Wiring runs through the middle of two robot joints, inside a hollow shaft that spins at up to 5,050 rpm. It must never touch that shaft. Design the guard between them.

The datum is the end face of the slow output, square to the axis. Two M3 threads lie in it, 27.5 mm to each side of the axis. The link's hole round this face is 85 mm wide. Beyond the datum the fast shaft has a 36 mm bore from 9 to 61 mm, and then a pulley has a 35 mm bore to 79.5 mm. Six screw heads stand 3 mm out of the pulley's far face. From 85 mm on, the motor and its plate stand beside the axis. Their flat side is 15 mm from it, or 14.25 mm with the motor pushed right in to slacken the belt. Your part turns with the slow output.

The harness is 12.4 mm thick, but its plugs, up to 19 × 10 mm with their latches, must pass through one at a time. The wires twist and rub inside. Two per robot, 600 a year.

The guard is a thin tube with a flange at one end. Wires slide and twist in it for years, so it is turned from acetal, which is slippery and does not cut insulation.

The largest plug measures 21.5 mm across its corners, and the bore is 23 mm. With a wall of 2.25 mm the outside comes to 27.5 mm. That leaves 3.75 mm to the tightest spinning part, the pulley's 35 mm bore. The motor's plate does not spin, but it is nearer: 1.25 mm off, and 0.5 mm with the motor right in. The screws' play in their 3.4 mm holes takes 0.2 mm of that, so a tube held at one end only may lean by 0.3 mm at its tip without touching. Its outside and the flange's seat are therefore turned in one setting.

The tube runs 14 mm past the pulley, and 11 mm past its screw heads, so wires that bend away at its mouth stay clear of the rotating face. Both ends of the bore are chamfered.

The flange is 63 mm across and 3 mm thick. It seats the two M3 heads fully and lies well inside the 85 mm hole.

The part in FreeCAD (millimetres):

```python
"""Cable sleeve 32. The brief's datum lies at z = -4, and the tube runs from it toward +z."""

import math
import FreeCAD as App
import Part
from FreeCAD import Vector

CLEAR = {2.5: 2.9, 3: 3.4, 4: 4.5, 5: 5.5, 6: 6.6}  # ISO 273 medium


def polar(r, angle):
    return (r * math.cos(math.radians(angle)), r * math.sin(math.radians(angle)))


def circle_of(pcd, count, start=0):
    return [polar(pcd / 2, start + 360 * k / count) for k in range(count)]


PILOT_H = 4
PULLEY_RIM = 1.5
SLEEVE_FLANGE, SLEEVE_TUBE = 3, (27.5, 23, 14)  # outside, bore, length past the pulley

# Reducer
shaft, end = 45, 57  # diameter, z of its end
sleeve_at = circle_of(shaft + 10, 2, 90)

# Belt
width = 15
belt_face = width + 2

outside, inside, past = SLEEVE_TUBE
r, hole, foot, tip = outside / 2, inside / 2, -PILOT_H - SLEEVE_FLANGE, end + PULLEY_RIM + belt_face + past

flange = Part.makeCylinder(shaft / 2 + 9, SLEEVE_FLANGE, Vector(0, 0, foot))
tube = Part.makeCylinder(r, tip + PILOT_H, Vector(0, 0, -PILOT_H))
sleeve = flange.fuse(tube).removeSplitter()
sleeve = sleeve.cut(Part.makeCylinder(hole, tip - foot + 2, Vector(0, 0, foot - 1)))

# lead-in chamfers: both edges of the tip, and the bore at the foot
tip_edges = [e for e in sleeve.Edges if abs(e.CenterOfMass.z - tip) < 0.001]
foot_edges = [e for e in sleeve.Edges if abs(e.CenterOfMass.z - foot) < 0.001 and e.Curve.Radius < r]
sleeve = sleeve.makeChamfer(0.6, tip_edges + foot_edges)

# screw holes through the flange
for x, y in sleeve_at:
    sleeve = sleeve.cut(Part.makeCylinder(CLEAR[3] / 2, SLEEVE_FLANGE + 2, Vector(x, y, foot - 1)))

result = sleeve
Part.show(result)
```
